Fingertips wear out first on a prosthetic hand, so the gripping end must be a separate piece that a clinic can change without tools or glue. Four per hand, 1,200 a year.

It goes over a nylon stub. Measuring forward from the shoulder behind the stub (14.2 wide, 12.6 high), there is a neck, 9 × 6.8 mm, for 3 mm. Then comes an oval barb: 11.2 × 9 mm at 3 mm, 10 × 8.2 at 8 mm, tapering to 4.8 × 3.8 at 13 mm. The centre line runs 6.7 mm below the shoulder's top. The neck and the start of the barb are centred 0.3 mm above it; the barb's middle then sinks to 0.3 mm below it at 8 mm, and 0.6 mm below at 13 mm. Its underside is bevelled at 45 degrees, on a plane that cuts the centre line 13.1 mm out.

The opposite digit's tip meets this one on a parallel plane that cuts the centre line 14.9 mm out. They pinch pens and keys with 18 N, wet or dry. The underside also has to hold a drinks can. Dishwater and soil are normal.

Grip in the wet and a snap fit both ask for a soft, stretchy material. Black silicone, compression-moulded, stretches over the barb and stands up to dishwater. One small mould serves all four.

The inside follows the stub closely. Its rear lip fills the neck, 3 mm long and 1.1 mm deep, and holds the tip without glue.

Outside it is a rounded fingertip, 15 mm long and 14 mm wide, nearly flush with the shoulder. Under the nose it is cut flat at 45 degrees, where it meets the opposite tip. Two flats hold a thin pen or key better than two round noses, which touch at a point. Only 1.3 mm of silicone lies over the stub's bevel there, so 18 N doesn't squash the pad out of line.

The pulp behind the flat is thicker, up to about 2.5 mm over the barb, so that a can lies on silicone.

The part in FreeCAD (millimetres):

```python
"""Grip tip."""

import math

import FreeCAD as App
import Part
from FreeCAD import Vector

CAP_ROWS = [  # the pulp stands proud of the shoulder's underside, so that a can lies on silicone
    (0, 0, 7, -6.3, 6.6, 2.7),
    (0, 4, 6.9, -6.7, 6, 2.6),
    (0, 8, 6.3, -6.1, 4.9, 2.5),
    (1, -3.5, 5, -5, 3.3, 2.4),
    (1, -1, 2.9, -3.3, 1.4, 2.2),
    (1, 0, 0.8, -1.4, -0.2, 2),
]
CAP_L = 15
FLAT_AT, FLAT_SLOPE, CAP_WALL = (12.4, -2.5), 45, 1.3  # the flat pad under a grip tip's nose
STUB_ROWS, STUB_CATCH = [(3, 0.3, 5.6, 4.5), (8, -0.3, 5, 4.1), (13, -0.6, 2.4, 1.9)], 1.1  # x, z, half width and half height


def polar(radius, angle):
    return radius * math.cos(math.radians(angle)), radius * math.sin(math.radians(angle))


def xz(point, y=0):
    return Vector(point[0], y, point[1])


def section(x, y0, y1, z0, z1, fullness, count=6):
    """A rounded outline across X: fullness 2 is an ellipse, 6 nearly square."""
    mid = (z0 + z1) / 2
    power = 2 / fullness
    points = []
    for quarter in range(4):
        fine = []
        for k in range(201):
            c, s = (round(v, 12) for v in polar(1, 90 * (quarter + k / 200)))
            y = (y0 + y1) / 2 + (y1 - y0) / 2 * math.copysign(abs(c) ** power, c)
            z = mid + ((z1 if s > 0 else z0) - mid) * abs(s) ** power
            fine.append(Vector(x, y, z))
        run = [0]
        for a, b in zip(fine, fine[1:]):
            run.append(run[-1] + (b - a).Length)
        for k in range(count):
            at = run[-1] * k / count
            i = max(j for j in range(200) if run[j] <= at)
            a, b = fine[i], fine[i + 1]
            points.append(a + (b - a) * ((at - run[i]) / (run[i + 1] - run[i])))
    rim = Part.BSplineCurve()
    rim.interpolate(Points=points, PeriodicFlag=True, Parameters=[float(k) for k in range(len(points) + 1)])
    return Part.Wire([rim.toShape()])


def sculpt(wires):
    """A smooth solid along X through wires."""
    return Part.makeLoft(wires, True, False, False, 8)


def limb(rows, length, girth):
    return sculpt([section(share * length + x, -half * girth, half * girth, z0, z1, fullness) for share, x, half, z0, z1, fullness in rows])


PAD_FLAT = App.Placement(xz(FLAT_AT), App.Rotation(Vector(0, 1, 0), -FLAT_SLOPE))


def behind_pad(offset=0):
    """A block that fills the space behind the flat pad, from offset inwards."""
    return Part.makeBox(60, 60, 60, Vector(-30, -30, offset)).transformed(PAD_FLAT.toMatrix())


def ellipse(x, z, half, high):
    rim = Part.Ellipse(Vector(x, half, z), Vector(x, 0, z + high), Vector(x, 0, z))
    return Part.Wire([rim.toShape()])


def stub(girth):
    """The barbed end of a tip segment, over which the grip tip snaps; its bevel backs the middle of the flat pad."""
    neck, z, half, high = STUB_ROWS[0]
    root = Part.Face(ellipse(0, z, half * girth - STUB_CATCH, high - STUB_CATCH)).extrude(Vector(neck, 0, 0))
    barb = sculpt([ellipse(x, z, half * girth, high) for x, z, half, high in STUB_ROWS])
    return root.fuse(barb).removeSplitter().common(behind_pad(CAP_WALL))


def grip_form(girth):
    return limb(CAP_ROWS, CAP_L, girth).common(behind_pad())


girth = 1

result = grip_form(girth).cut(stub(girth))
Part.show(result)
```
